A drone that cruises nose first must feel the pressure of the oncoming air, clear of the slow air along its skin. This piece picks it up on the back of the nose and passes it to a hose.

Datum: the point where the probe's axis meets the skin. The axis is square to the direction of flight.

- The skin slopes by about 14° to the direction of flight, falling toward the nose.
- The fuselage has an oval recess of 18.3 × 32.3 mm, 2 mm deep, long side fore and aft, with a hole on the axis that is 7 mm wide at the recess and widens inward by 1° a side.
- The hose is silicone, 5 mm outside and 2.5 mm inside, and comes from within the fuselage.
- Pressure is to be taken at least 20 mm off the skin; nothing may stand more than 35 mm off it.
- Loads: airflow, and knocks in handling.
- Sun and rain, −15 to 40 °C. Yearly need: 3,000.

It stands in the sun and gets knocked, so it is moulded in ASA, which weathers well. One moulding gives base, mast and air passage.

The mast is oval, with its long side along the airflow, and tapers from about 10 × 13 mm to 7 × 9 mm. It stands about 30 mm tall. A 1.5 mm hole facing forward, about 24 mm off the skin, takes the pressure.

A blind bore runs up the mast from below. It starts at 4.4 mm, so the 5 mm hose is squeezed in and seals without a clamp. It narrows by 0.5° a side for the core pin and stops 2 mm short of the tip. About 1.7 mm of wall remains beside it there.

The 18 × 32 mm base fills the recess and gives the adhesive a broad face against a sideways knock. A 7 mm spigot reaches 7 mm below the skin and guides the hose. The forward hole lies across the mould's opening, so one slide makes it.

CAD program (CadQuery, mm):

```python
"""Airspeed probe, drawn in the drone's coordinates: z points in the direction of flight, -y out of the back. The datum lies at x 0, y -29.6 (root), z 413."""

import math
import cadquery as cq

BACK, BELLY = -1, 1
HALF_SPAN = 550
TIP_X = 534  # where the tip's rounding starts
INCIDENCE = 1
CHORD_Y, CHORD_Z = 6.5, 279  # a point of the chord plane
THICKNESS = {BACK: 0.085, BELLY: 0.035}  # aerofoil, as shares of the chord
TRAILING_T = 2.4
REFLEX = 0.1  # the mean line sags 0.6% of the chord before the trailing edge, which trims the wing nose up
LEADING_EDGE = [(79, 332), (81.5, 320), (86.5, 310.5), (93.5, 306.5), (105, 304.2), (125, 300.3), (TIP_X, 220.5), (541, 218.5), (546, 214.5), (549, 208), (HALF_SPAN, 202)]  # x, z
TRAILING_EDGE = [(0, 65), (14, 66), (28, 70.5), (50, 85), (71, 100), (83, 104.7), (95, 105.5), (HALF_SPAN, 99.5)]  # x, z
TIP_THINNING = [(TIP_X, 1), (541, 0.9), (546, 0.68), (549, 0.38), (HALF_SPAN, 0.12)]  # x, share of the thickness
FUSELAGE = [(60, 74, 5, 16, 1.5), (100, 86, 11, 27, 1.5), (135, 96, 20, 37, 1.5), (170, 102, 29, 42, 1.5), (215, 104, 37, 42, 1.5), (255, 98, 41, 41.5, 1.45), (295, 86, 43, 41.5, 1.25),
            (332, 79, 42.5, 42, 1.1), (352, 75.5, 41.5, 43, 1.05), (392, 67.5, 38, 47, 1), (420, 61, 31.5, 50.5, 1), (439, 56, 25.5, 50.2, 1), (452, 51, 20.5, 49, 1), (464, 44, 15, 44, 1),
            (472, 37, 11, 35, 1), (480, 24, 6, 19, 1), (484, 11, 2.8, 8, 1), (485, 4, 1.2, 3, 1)]
SECTION = {BACK: (2.1, 0.75), BELLY: (3.6, 0.85)}  # fullness of the section, and how steeply it meets the crease
ROOT_FADE = [(0, 0.25), (55, 0.25), (80, 0.65), (105, 1), (HALF_SPAN, 1)]  # x, share of the aerofoil left inside the fuselage
TAIL_ROUND = 32
NOSE_Z = FUSELAGE[-1][0]
PROBE_Z, PROBE_BASE, PROBE_FOOT, PROBE_TIP, PROBE_TIP_Y = 413, (18, 32), (10, 13), (7, 9), -60
PROBE_BASE_T, PROBE_HOLE, PROBE_HOLE_Y, PROBE_SPIGOT = 2, 1.5, -54, 7
PROBE_BORE = 4.4


def tan(degrees):
    return math.tan(math.radians(degrees))


def curve(rows):
    """A smooth curve through the rows that never overshoots them, as a function of their first column."""
    keys = [r[0] for r in rows]
    rates = [[(v - u) / (b[0] - a[0]) for u, v in zip(a[1:], b[1:])] for a, b in zip(rows, rows[1:])]
    slopes = [rates[0], *([2 * p * q / (p + q) if p * q > 0 else 0 for p, q in zip(a, b)] for a, b in zip(rates, rates[1:])), rates[-1]]

    def at(key):
        k = min(max(sum(start <= key for start in keys) - 1, 0), len(rows) - 2)
        h = keys[k + 1] - keys[k]
        t = min(max((key - keys[k]) / h, 0), 1)
        out = [(1 + 2 * t) * (1 - t) ** 2 * a + t * (1 - t) ** 2 * h * p + t * t * (3 - 2 * t) * b + t * t * (t - 1) * h * q for a, b, p, q in zip(rows[k][1:], rows[k + 1][1:], slopes[k], slopes[k + 1])]
        return out if len(out) > 1 else out[0]

    return at


def at_y(y):
    """Sketch plane of the plan, centred on the probe: extrudes toward the back."""
    return cq.Plane(origin=(0, y, PROBE_Z), xDir=(1, 0, 0), normal=(0, -1, 0))


fuselage_at, trailing_z, wing_leading_z, root_fade, tip_thinning = map(curve, (FUSELAGE, TRAILING_EDGE, LEADING_EDGE, ROOT_FADE, TIP_THINNING))


def chord_y(z):
    return CHORD_Y + (CHORD_Z - z) * tan(INCIDENCE)


def leading_z(x):
    """The outline in plan: the fuselage's side, then the wing's leading edge."""
    if x >= LEADING_EDGE[0][0]:
        return wing_leading_z(x)
    low, high = LEADING_EDGE[0][1], NOSE_Z
    for _ in range(45):
        middle = (low + high) / 2
        low, high = (middle, high) if fuselage_at(middle)[0] > x else (low, middle)
    return low


def skin_y(x, z, side):
    """Where the back or the belly lies: the aerofoil and the fuselage's section, blended."""
    x = abs(x)
    front, rear = leading_z(x), trailing_z(x)
    along = min(max((front - z) / (front - rear), 0), 1)
    root = ROOT_FADE[-2][0]
    chord = (leading_z(max(x, root)) - trailing_z(max(x, root))) * root_fade(x)
    wing, reflex = 2.6 * math.sqrt(along) * (1 - along) * THICKNESS[side] * chord * tip_thinning(x), REFLEX * along ** 6 * (1 - along) * chord
    half, back, belly, flare = fuselage_at(z)
    full, steep = SECTION[side]
    tail = math.sqrt(1 - (1 - min(max(z - rear, 0) / TAIL_ROUND, 1)) ** 2)
    body = (back if side == BACK else belly) * max(1 - (x / half) ** full, 0) ** (steep * flare ** 1.5) * tail if along > 1e-6 else 0
    return chord_y(z) + reflex + side * ((wing ** 2.2 + body ** 2.2) ** (1 / 2.2) + TRAILING_T / 2 * along)


def probe_frame(lift=0.0):
    """On the back at the probe, with x and y in the skin and z out of it."""
    slope = math.atan((skin_y(0, PROBE_Z + 15, BACK) - skin_y(0, PROBE_Z - 15, BACK)) / 30)
    return cq.Plane(origin=(0, skin_y(0, PROBE_Z, BACK) - lift, PROBE_Z), xDir=(1, 0, 0), normal=(0, -math.cos(slope), math.sin(slope)))


def oval(plane, x_radius, y_radius):
    return cq.Workplane(plane).ellipse(x_radius, y_radius).val()


def loft(*wires):
    return cq.Workplane(obj=cq.Solid.makeLoft(list(wires)))


root = skin_y(0, PROBE_Z, BACK)

slab = cq.Workplane(probe_frame()).workplane(offset=-PROBE_BASE_T).rect(60, 60).extrude(PROBE_BASE_T + 0.2)
base = cq.Workplane(at_y(-15)).ellipse(PROBE_BASE[0] / 2, PROBE_BASE[1] / 2).extrude(35).intersect(slab)
flare = loft(
    oval(probe_frame(), PROBE_BASE[0] / 2 - 0.4, PROBE_BASE[1] / 2 - 0.2),
    oval(probe_frame(1.8), PROBE_FOOT[0] / 2 + 0.8, PROBE_FOOT[1] / 2 + 2),
)
mast = loft(
    oval(at_y(root + 0.3), (PROBE_FOOT[0] + 0.2) / 2, (PROBE_FOOT[1] + 0.2) / 2),
    oval(at_y(PROBE_TIP_Y), PROBE_TIP[0] / 2, PROBE_TIP[1] / 2),
)
spigot = cq.Workplane("ZX", origin=(0, root + 0.5, PROBE_Z)).circle(PROBE_SPIGOT / 2).extrude(6.5, taper=1)
bore = cq.Workplane(at_y(root + 7)).circle(PROBE_BORE / 2).extrude(root + 7 - (PROBE_TIP_Y + 2), taper=0.5)
hole = cq.Workplane("XY", origin=(0, PROBE_HOLE_Y, PROBE_Z)).circle(PROBE_HOLE / 2).extrude(10)  # faces the airstream

probe = base.union(flare).union(mast)
probe = probe.faces("<Y").edges().fillet(1.5)
result = probe.union(spigot).cut(bore).cut(hole)
```
